Design the pin that joins a robot's push rod to a lever; 800 a year, two in each robot.

Start measuring at the outer face of the first bearing ring. Two taper bearings with 17 mm bores, and a distance ring between them, fill the rod's eye. A spacer follows and stands on the lever at 46 mm with a 40 mm foot. The lever has a reamed 17 mm hole from there to 73 mm, where its free face is.

The pin must hold this whole stack together so firmly that the spacer's foot stays closed under the rod's force: up to 11.3 kN across the pin, at 15 mm. On the rod's side a cap leaves a room 37.5 mm wide and 5 mm deep in front of the first ring. On the lever's side everything must end before 104 mm. The pin is fitted from the cap's side.

The force acts 31 mm in front of the lever, so it tips the joint with 350 N m. A 17 mm pin bent by that alone would see 726 MPa. I use it as a tie bolt instead: the spacer's 40 mm foot stays closed from about 59 kN.

That tension needs a strong steel, so the pin is turned from tempered 42CrMo4. An M16 × 1.5 thread has 167 mm², so 60 kN gives 360 MPa. The tightening torque is still to be proved.

The shank is ground to 16.99 mm and slides through rings and lever. The head is 26 mm across and only 4 mm thick, which leaves 1 mm under the cap. Two flats take a 22 mm spanner while the nut is tightened. In a sharp corner between shank and head the 60 kN could start a crack, so that corner has a 0.6 mm radius; the first ring's bore has a rounded edge of 1 mm, which leaves room for it. The thread starts at 74.5 mm, behind the lever's face and under a 3 mm washer, and the pin ends at 98 mm, 6 mm inside the limit.

The part in CadQuery (millimetres):

```python
"""Rod pin."""

import cadquery as cq

STOCK = 3  # half the thickness of the block that cuts a flat

PIVOT_BOSS_Y = 54
EYE_SIDE = 19
ROD_PIN_GRIP, ROD_PIN_L = EYE_SIDE + PIVOT_BOSS_Y + 3, 98  # the grip takes in the nut's washer
ROD_PIN_FLATS = 22  # for a 22 mm spanner, while the nut is tightened
ROD_PIN = [(0, -4), (26, -4), (26, 0), (16.99, 0), (16.99, ROD_PIN_GRIP - 5), (16, ROD_PIN_GRIP - 4), (16, ROD_PIN_L), (0, ROD_PIN_L)]  # diameter, z

pin = (
    cq.Workplane("XZ")
    .polyline([(d / 2, z) for d, z in ROD_PIN])
    .close()
    .revolve(360, (0, 0, 0), (0, 1, 0))
    .faces("<Z").edges().chamfer(0.5)
    .faces(">Z").edges().chamfer(1)
)

# the radius under the head
pin = pin.edges(cq.selectors.BoxSelector((-9, -9, -0.1), (9, 9, 0.1), boundingbox=True)).fillet(0.6)

flats = (
    cq.Workplane("XY", origin=(0, 0, -2))
    .rarray(ROD_PIN_FLATS + 2 * STOCK, 1, 2, 1)
    .box(2 * STOCK, 16, 6)
)

result = pin.cut(flats)
```
